A bomb disposal robot's gripper closes two flat metal jaw faces, each 34 × 20 mm between side plates that stand 2 mm proud of it, and this part gives one of them its hold on whatever is picked up. The faces stop 6 mm apart and the parts on them should just meet there, so that thin things can be held. Each jaw presses with 500 N and the gripper lifts up to 30 kg, outdoors in sun, rain and mud; 60 are needed a year, besides spares.

Friction carries the load: 30 × 9.81 = 294 N over two faces pressed with 500 N asks a coefficient of 0.29. Bare metal on a wet, smooth case may not give that, and rubber does with some margin. EPDM stands sun, ozone and water.

Half the 6 mm gap makes the pad 3 mm thick. It then stands 1 mm proud of the side plates. It covers the face's full 34 mm length but is 19 mm wide, so that it drops in between the plates with 0.5 mm to spare on each side. Pressure is 500 / (34 × 19) = 0.8 MPa, which a solid sheet bears without being squeezed out. The 2 mm corners peel less easily than sharp ones.

It is a flat blank, laser cut from sheet and glued on. A worn pad is scraped off and replaced, and no mould is needed.

The part in CadQuery (millimetres):

```python
"""Jaw pad."""

import cadquery as cq

JAW_GAP = 20
PAD_T = 3
PAD_SPAN = (624, 658)

result = (
    cq.Workplane("XZ", origin=(sum(PAD_SPAN) / 2, 0, 0))
    .rect(PAD_SPAN[1] - PAD_SPAN[0], 2 * (JAW_GAP / 2 - 0.5))
    .extrude(-PAD_T)
    .edges("|Y")
    .fillet(2)
)
```
